Hot gas leaves a chiller's compressor for the condenser on the deck above. The compressor stands on rubber and rocks by up to 1 mm; the deck doesn't move.

- Datum: the tube's seat in the compressor's valve; z is up.
- Start: level, 17° from +y toward −x.
- End: at (−15, −205, 611), pointing up into an elbow. The deck's underside is at z = 513, with a grommet for 12.7 mm tube below the elbow.
- Both sockets are for 12.7 mm tube, brazed.
- Keep clear of the compressor (radius 116 about x 40, y −130, up to z = 265) and of pipe clips on a wall, which reach to y = 87.
- R407C gas at up to 28 bar.
- 600 a year.

A short line would crack, so this one takes a detour. It leaves the valve, turns up 52 mm out and rises 473 mm beside the compressor. Then it runs 255 mm level under the deck and turns up through the grommet.

The riser gives way to sideways rocking. Taken as a bar held square at both ends, it bends at 3 × 120,000 × 12.7 / 473² = 20 MPa for 1 mm. The level run gives way to up and down movement. It is shorter and so stiffer: the same sum gives 70 MPa for 1 mm, so a vibration test must clear it.

Soft copper tube, 12.7 × 0.8 mm, fits the sockets and is bent without fittings, so there are no joints between the ends. At 28 bar the wall carries 2.8 × 12.7 / 1.6 = 22 MPa. The three right-angle bends share a 25 mm radius, about twice the tube's diameter.

The part in OpenSCAD (millimetres):

```openscad
// Discharge line.

$fn = 96;

EZ = [0, 0, 1];
LINE_D = 12.7;
LINE_WALL = 0.8;
LINE_R = 25;
COMPRESSOR = [55, 95, 115];
DISCHARGE_CORNER = [0, 275, 215];
DISCHARGE_WAY = unit([DISCHARGE_CORNER.x - COMPRESSOR.x, DISCHARGE_CORNER.y - COMPRESSOR.y, 0]);
VALVE_R = 131;
DISCHARGE_VALVE = [COMPRESSOR.x, COMPRESSOR.y, DISCHARGE_CORNER.z] + DISCHARGE_WAY * VALVE_R;
GAS_ELBOW = [0, 20, 838];
ELBOW_STOP = 12;
DISCHARGE_RUN_Z = 688;  // the run under the deck takes up the compressor's shaking
DISCHARGE_LINE = [
    DISCHARGE_VALVE + DISCHARGE_WAY * 5,
    DISCHARGE_CORNER,
    for (y = [DISCHARGE_CORNER.y, GAS_ELBOW.y]) [0, y, DISCHARGE_RUN_Z],
    GAS_ELBOW - EZ * ELBOW_STOP
];

function unit(v) = v / norm(v);

// v turned by an angle about the unit axis n
function turn(v, n, angle) =
    v * cos(angle) + cross(n, v) * sin(angle) + n * (n * v) * (1 - cos(angle));

// Stations [point, tangent, side] round the corners of a path, bent to radius
function bends(path, radius, side, i = 1) =
    i == len(path) - 1 ? [] :
    let (
        a = unit(path[i] - path[i - 1]),
        b = unit(path[i + 1] - path[i]),
        n = unit(cross(a, b)),
        angle = acos(a * b),
        start = path[i] - a * radius * tan(angle / 2),
        centre = start + cross(n, a) * radius,
        steps = max(1, round($fn * angle / 360))
    )
    concat(
        [for (k = [0 : steps])
            let (w = angle * k / steps)
            [centre + turn(start - centre, n, w), turn(a, n, w), turn(side, n, w)]],
        bends(path, radius, turn(side, n, angle), i + 1)
    );

// A circle of points square to the path at a station
function ring(station, d) =
    [for (j = [0 : $fn - 1])
        let (w = 360 * j / $fn)
        station[0] + (station[2] * cos(w) + cross(station[1], station[2]) * sin(w)) * d / 2];

// A round tube swept through the corners of a path, bent to radius;
// side is a unit vector square to the first leg
module run(path, d, bore, radius, side) {
    corners = bends(path, radius, side);
    last = corners[len(corners) - 1];
    stations = concat(
        [[path[0], unit(path[1] - path[0]), side]],
        corners,
        [[path[len(path) - 1], last[1], last[2]]]
    );
    count = len(stations);

    // out along the skin and back along the bore
    rings = concat(
        [for (i = [0 : count - 1]) ring(stations[i], d)],
        [for (i = [count - 1 : -1 : 0]) ring(stations[i], bore)]
    );
    polyhedron(
        points = [for (r = rings) each r],
        faces = [
            for (i = [0 : 2 * count - 1], j = [0 : $fn - 1])
                let (
                    here = i * $fn,
                    next = (i + 1) % (2 * count) * $fn,
                    k = (j + 1) % $fn
                )
                each [[here + j, next + j, next + k], [here + j, next + k, here + k]]
        ],
        convexity = 6
    );
}

// A tube whose origin is the first point of its path
module bent_tube(path, d, bore, radius, side) {
    run([for (point = path) point - path[0]], d, bore, radius, side);
}

bent_tube(DISCHARGE_LINE, LINE_D, LINE_D - 2 * LINE_WALL, LINE_R, EZ);
```
